- Job: brace a hub against tilting on the thin dished end of a turning press drum.
- Datum: the drum's axis and the inner face of a flat disc square to it.
- Neighbours: hub, 180 mm outside diameter. Drum end, 5 mm thick, its outside a sphere of radius 2,005 mm centred on the axis 2,079.5 mm inboard of the datum. A ring of 990 mm inside diameter slides on afterwards, then the disc. Openings in the ring drain two of the six spaces between the plates.
- Six stand at each drum end, at 38.6°, 90° and 141.4° to both sides of a common line.
- Beside three, nuts stand at radius 150 mm, 33 mm either side of the part's middle plane. Hands reach them through 160 mm holes in the disc, at radius 300 mm, every 60°, one near that line.
- Load: 74 kN across the hub, 168 mm outboard of the datum, reversing with each turn.
- Hosed daily; caustic wash.
- 240 a year.

The bearing force acts 168 + 76.5 = 244.5 mm outboard of the place where hub and drum end meet. That makes 74 × 0.2445 = 18 kN·m, which tries to tilt the hub in a 5 mm wall. A plate standing on edge stiffens that wall from 15 mm outside the hub to 22 mm short of the ring.

It is laser cut from 12 mm stainless 304 and passivated after welding. All its shape lies in the outline, so nothing needs bending. The foot is an arc of 2,005 mm that follows the drum end. The plate therefore rises 76.5 mm above the drum end at the hub and 136 mm at its outer end, to a straight edge under the disc. The corner cuts leave 61.5 mm and 116 mm of these two ends. The outer end stops at radius 493 mm, 2 mm short of the ring. With a gap of only 0.1 mm the ring would jam: no rolled ring is that round, and six welded plates don't stand that true.

At 12 mm thick, the plate leaves 27 mm from each face to the nearest nut's centre, and it stays clear of the hand holes.

Both foot corners are cut off, and the welds are carried round both cuts. At the hub 15 mm comes off, because a whole corner would land on the weld between hub and drum end, and the plate couldn't seat. At the ring 20 mm comes off, because a whole corner would dam the wash water in the four spaces without a drain. Past the cuts, all six spaces run empty once a drain stands lowest.

The cuts can't empty a space without a drain while it stands lowest itself. Caustic can then still stand 495 − 380 = 115 mm deep below the hand hole, where hands reach in, and 495 − (300 × cos 30° + 80) = 155 mm deep when the lowest point lies midway between two holes. After each wash the drum must therefore stand with a drain lowest at both ends until the water is out, before anyone reaches in. The press's instructions must say so.

The model, in OpenSCAD:

```openscad
// Gusset. z runs outward along the drum's axis from the drum's middle; the disc's inner face lies at z = 2252.

$fn = 96;

DRUM_R = 1000;  // inside
WALL = 5;
SHELL_HALF = 1750;
// torispherical head, DIN 28011
HEAD_FLANGE = 35;
KNUCKLE_R = 200;
CROWN_R = 2000;
SKIRT_R = 505;
SKIRT_T = 10;
SKIRT_END = 2272;
DISC_T = 20;
GUSSET_T = 12;
HUB_D = 180;
RING_GAP = 2;  // the ring slides on over the welded plates
HUB_CUT = 15;  // clears the weld between hub and drum end
RING_CUT = 20;  // lets wash water run along the ring to a drain
KNUCKLE_X = SHELL_HALF + HEAD_FLANGE;
CROWN_ARC = asin((DRUM_R - KNUCKLE_R) / (CROWN_R - KNUCKLE_R));
CROWN_X = KNUCKLE_X - (CROWN_R - KNUCKLE_R) * cos(CROWN_ARC);  // centre of the crown's sphere

// Where the head's inside, or a face so far outside it, lies at radius r.
function crown_x(r, out = 0) = CROWN_X + sqrt(pow(CROWN_R + out, 2) - r * r);

inner = HUB_D / 2;
outer = SKIRT_R - SKIRT_T - RING_GAP;
top = SKIRT_END - DISC_T;
steps = 48;  // segments along the foot

foot = [
    for (i = [0 : steps])
        let (r = inner + HUB_CUT + (outer - RING_CUT - inner - HUB_CUT) * i / steps)
        [r, crown_x(r, WALL)]
];

module gusset() {
    rotate([90, 0, 0])
        linear_extrude(height = GUSSET_T, center = true)
            polygon(concat(foot, [
                [outer, crown_x(outer, WALL) + RING_CUT], [outer, top],
                [inner, top], [inner, crown_x(inner, WALL) + HUB_CUT]
            ]));
}

gusset();
```
